The sheets asked for here stack up to the 27 mm stator core of a servo motor with twelve tooth coils and ten poles, whose field alternates at up to 500 Hz. The core is bonded into a 56 mm bore round a rotor of 32.3 mm, and a radial 2 mm dowel that reaches in to 27 mm from the axis keeps it from turning, 10° from a tooth's middle. Each coil needs 16.6 mm² on each side of its tooth, outside a 1.2 mm lane for the winding needle and behind 0.2 mm of paper, and each tooth's end insulator has two 1.1 mm pegs, 2.4 mm apart and 26.4 mm out; the volume is 60,000 cores a year.

At 500 Hz eddy currents decide the sheet, so I take M270-35A, 0.35 mm thick, and 77 sheets make 26.95 mm. A progressive die stamps them from strip that already carries bonding varnish, so the core needs no rivets or welds to bridge the sheets.

The outside is 55.95 mm, which slides into the bore with room for adhesive. The inside is 33 mm and leaves 0.35 mm round the rotor. Each tooth gathers the flux of 8.6 mm of bore into 4.0 mm of width, about 2.2 times the density in the gap; a wider tooth would take the coil's room. The slot's mouth is 2.0 mm, and 1.6 mm remain for the needle between two papers.

The yoke is at least 3.5 mm deep, more than half a tooth's width, so it has iron to spare for two 1.25 mm peg holes at each tooth. The dowel's notch is 1.1 mm deep and leaves about 2.5 mm behind it.

CAD program (build123d, mm):

```python
"""Stator lamination."""

import math
from build123d import *

SLOTS = 12
STATOR_T = 0.35
STATOR_D = 55.95
ROTOR_ROOM = 33
TOOTH_W, SLOT_MOUTH, SHOE_BACK, YOKE_FACE, SLOT_FLOOR, PUNCH_R = 4, 2, 17.5, 24.1, 24.3, 0.3
PEG_HOLE = 1.25
PEG_PITCH = 2.4
PEG_OUT = 26.4
DOWEL_NOTCH = (2.05, 1.1)
NOTCH_ANGLE = 10
PITCH = 360 / SLOTS


def tan(degrees):
    return math.tan(math.radians(degrees))


def polar(r, degrees):
    return r * math.cos(math.radians(degrees)), r * math.sin(math.radians(degrees))


def turned(point, degrees):
    return polar(math.hypot(*point), math.degrees(math.atan2(point[1], point[0])) + degrees)


PEG_AT = [turned((s * PEG_PITCH / 2, PEG_OUT), i * PITCH) for i in range(SLOTS) for s in (1, -1)]


def polygon(corners, plane=Plane.XY):
    """A closed outline; a third number at a corner is its radius."""
    with BuildSketch(plane) as sketch:
        Polygon(*[c[:2] for c in corners], align=None)
        for radius in sorted({c[2] for c in corners if len(c) > 2}):
            fillet([v for v in sketch.vertices() if any(c[2:] == (radius,) and math.dist(c[:2], (v.X, v.Y)) < 1e-4 for c in corners)], radius)
    return sketch.sketch


def beside_lane(y, width):
    """The point at y on the edge of a lane down the middle of the slot."""
    return y * tan(PITCH / 2) - width / 2 / math.cos(math.radians(PITCH / 2)), y


def slot_side(lane, inset=0.0):
    """One side of a slot, from the edge of a lane along the shoe and the flank to the slot's floor, for the tooth on +y."""
    back, flank, yoke = SHOE_BACK + inset, TOOTH_W / 2 + inset, YOKE_FACE - inset
    along, across = polar(1, PITCH / 2)
    radius = () if inset else (PUNCH_R,)
    return [beside_lane(back, lane), (flank, back, *radius), (flank, yoke, *radius), ((SLOT_FLOOR - inset - yoke * along) / across, yoke)]


def across_slot(side):
    """That side and its mirror image on the next tooth."""
    return side + [(*turned((-x, y), -PITCH), *radius) for x, y, *radius in side[::-1]]


SLOT_OUTLINE = across_slot([beside_lane(ROTOR_ROOM / 2 - 1.5, SLOT_MOUTH)] + slot_side(SLOT_MOUTH))


def stator_sketch():
    with BuildSketch() as sketch:
        Circle(STATOR_D / 2)
        Circle(ROTOR_ROOM / 2, mode=Mode.SUBTRACT)
        with PolarLocations(0, SLOTS):
            add(polygon(SLOT_OUTLINE), mode=Mode.SUBTRACT)
    return sketch.sketch


with BuildPart() as part:
    with BuildSketch():
        add(stator_sketch())
        with Locations(*PEG_AT):
            Circle(PEG_HOLE / 2, mode=Mode.SUBTRACT)
        with Locations(polar(STATOR_D / 2, NOTCH_ANGLE - 90)):
            Rectangle(DOWEL_NOTCH[0], 2 * DOWEL_NOTCH[1], NOTCH_ANGLE, mode=Mode.SUBTRACT)
    extrude(amount=STATOR_T)

result = part.part
```
